A 10 kg generator hangs beside an engine and swings on two M8 pivot bolts to tighten its belt; this piece ties the pivots to the block. The block has a flat upright pad with two M8 threads 88 mm apart along the engine, and the pad runs 16 mm past each. The pivot line is level with the threads and 46 mm out from the pad. The generator's lugs face each other 188 mm apart, the front one 72 mm ahead of the front thread. Its round body comes within 34 mm of the pivot line. On rough roads, at 5 g and with the belt's pull, the front pivot takes about 400 N downwards and, as the belt pulls mostly sideways, about as much towards the block. The yearly number is 100,000, all exposed to road spray.

A U of flat strip reaches both lugs from one pad, and costs one blanking stroke and two bends. I use S235, 32 × 6 mm, painted. The legs stand 187.5 ± 0.3 mm apart over their painted outer faces. At 188 mm, exactly as far as the lugs, the paint alone would keep them from slipping in. The smaller size leaves a gap of 0.2 to 0.8 mm, and the pivot bolts draw the legs out to the lugs. The legs end 14 mm beyond the pivot holes. All four holes are 9 mm, pierced while the strip is flat and well clear of the bends. The inside bend radius is 6 mm, equal to the thickness.

The weakest place is the base where it leaves the pad, about 50 mm short of the front leg. The downward load acts 43 mm out from the strip's middle and twists it: 400 × 43 / (0.294 × 32 × 6²) = 51 MPa. The load towards the block bends it flatwise: 400 × 50 / (32 × 6² / 6) = 104 MPa. Together they make √(104² + 3 × 51²) = 137 MPa, under three fifths of the 235 MPa at which the steel yields. Drawing the legs out bends the base the same way. With 62 mm of it free between the pad and the middles of the legs, closing the widest gap, 0.8 mm, takes 0.8 × 210,000 × 576 / (43² × 62 + 2 × 43³ / 3) = 577 N and adds 577 × 43 / 192 = 129 MPa. Under full load such a bracket reaches √(233² + 3 × 51²) = 249 MPa and yields slightly at its surface, once; that eases the draw, and the load by itself still makes only 137 MPa. The leg itself bends edgewise, at 400 × 40 / 1,024 = 16 MPa.

CAD program (CadQuery, mm):

```python
"""Generator bracket.

x runs back along the engine, with the front thread at x = 4. The pad's face is z = 0, and z points out from it.
GEN_PIVOT and GEN_PAD_Y are places on the engine; only the distance between them counts here.
"""

import cadquery as cq

GEN_X = (-68, 120)
GEN_PIVOT = (-140, 118)
GEN_PAD_Y = -94
GEN_PAD_X = (4, 92)
GEN_PLAY = 0.5  # lets the painted legs in between the lugs, which face each other at GEN_X; the pivot bolts close it
LEG_X = (GEN_X[0] + GEN_PLAY / 2, GEN_X[1] - GEN_PLAY / 2)

GEN_BRACKET_T, GEN_BRACKET_W, GEN_REACH = 6, 32, GEN_PAD_Y - GEN_PIVOT[0]
length = LEG_X[1] - LEG_X[0]
height = GEN_REACH + 14

# A strip bent square with an inside radius of its thickness
inside = (
    cq.Workplane("XY", origin=(LEG_X[0] + GEN_BRACKET_T, 0, GEN_BRACKET_T))
    .box(length - 2 * GEN_BRACKET_T, GEN_BRACKET_W + 2, height, centered=(False, True, False))
    .edges("|Y and <Z")
    .fillet(GEN_BRACKET_T)
)
bracket = (
    cq.Workplane("XY", origin=(LEG_X[0], 0, 0))
    .box(length, GEN_BRACKET_W, height, centered=(False, True, False))
    .edges("|Y and <Z")
    .fillet(2 * GEN_BRACKET_T)
    .cut(inside)
)

pad_holes = (
    cq.Workplane("XY")
    .pushPoints([(x, 0) for x in GEN_PAD_X])
    .circle(9 / 2)
    .extrude(GEN_BRACKET_T)
)
pivot_hole = cq.Workplane("YZ", origin=(LEG_X[0], 0, GEN_REACH)).circle(9 / 2).extrude(length)

result = bracket.cut(pad_holes).cut(pivot_hole)
```
